- Spreads water from one tube to two drip holes in the floor of a mopping robot.
- Datum: the point midway between the holes, on the floor's upper face; y across the robot.
- Holes 1.2 across at y = ±32.
- A ridge 0.8 high stands on the floor round both holes; its outer outline is 3.2 by 70.2, with round corners.
- The floor is a PC-ABS moulding.
- Walls and posts leave 4.2 ahead of and behind the datum line. On the floor itself the rounds at their roots leave 3.4 ahead and 3.2 behind.
- A silicone tube, 2 bore and 4 outside, comes down at y = -26.
- Pump: up to 80 ml/min in short bursts, against almost no pressure.
- Electronics share this space, so it must stay tight for the robot's life.
- 100,000 a year.

A leak here would run into the electronics, so I want no gasket that can age. The bar is an upturned trough, moulded in PC-ABS like the floor, and welded to it all round. The floor then forms the channel's fourth side.

Outside it is 7 by 74 and, once welded, 4.5 high, with walls of 1.8 that give a broad welding edge. The channel, 3.4 by 70.4, fits over the floor's ridge with 0.1 to spare, which places the bar and keeps weld flash out of the water. Behind, the bar's foot overlaps the round at the wall's root by 0.3, but the round is only 0.04 high there and melts into the weld. Ahead, it overlaps the rounds of two posts by 0.1, where they are under 0.01 high and melt in too.

Ultrasound would melt a flat edge in patches, and the weld could leak. So the edge has a pointed bead all round, midway across the wall, 0.5 high and 0.6 wide at its foot, which melts first and spreads over the edge. The floor's ridge already reaches 0.3 into the channel when the bead touches down, so it places the bar before the melt starts.

The channel holds only about 0.6 ml, so little is left to drip after the pump stops. It is much wider than the 1.2 holes, so they, not the distance from the inlet, share out the flow. A spigot 4 tall and just over 3 across stretches the 2 mm tube, which grips without a clip. Everything draws straight off one parting face.

CAD program (CadQuery, mm):

```python
"""Drip bar, in the robot's coordinates: the brief's datum is at (72.3, 0, 10.5), z is up and the robot drives toward -x."""

import cadquery as cq

WALL = 2.5
DRAFT = 0.6
BELLY = 8
FLOOR = BELLY + WALL
DRIP_X = 72.3
DRIP_HALF = 37
DRIP_TOP = 15
DRIP_INLET = -26
BEAD_H = 0.5  # on the welding edge


def prism(sketch, z0, z1, draft=DRAFT):
    """The sketch at z0, extruded to z1 with its sides leaning in by the draft (out, if that is negative)."""
    return (
        cq.Workplane("XY", origin=(DRIP_X, 0, z0))
        .placeSketch(sketch)
        .extrude(z1 - z0, taper=draft)
    )


def drip_outline(grow):
    return (
        cq.Sketch()
        .rect(7 + 2 * grow, 2 * (DRIP_HALF + grow))
        .vertices()
        .fillet(3 + grow)
        .reset()
    )


bar = prism(drip_outline(0), FLOOR, DRIP_TOP)

# Pointed bead that starts the weld, drawn as moulded; it melts away on the floor
bar = bar.union(prism(drip_outline(-0.6), FLOOR, FLOOR - BEAD_H, 30))
bar = bar.cut(prism(drip_outline(-1.2), FLOOR, FLOOR - BEAD_H, -30))
bar = bar.cut(prism(drip_outline(-1.8), FLOOR, DRIP_TOP - 1.8, 0))

spout = cq.Solid.makeCone(3.3 / 2, 3.1 / 2, 4, cq.Vector(DRIP_X, DRIP_INLET, DRIP_TOP))
bar = bar.union(cq.Workplane(obj=spout))
bore = (
    cq.Workplane("XY", origin=(DRIP_X, DRIP_INLET, FLOOR))
    .circle(1.4 / 2)
    .extrude(DRIP_TOP + 4 - FLOOR)
)

result = bar.cut(bore)
```
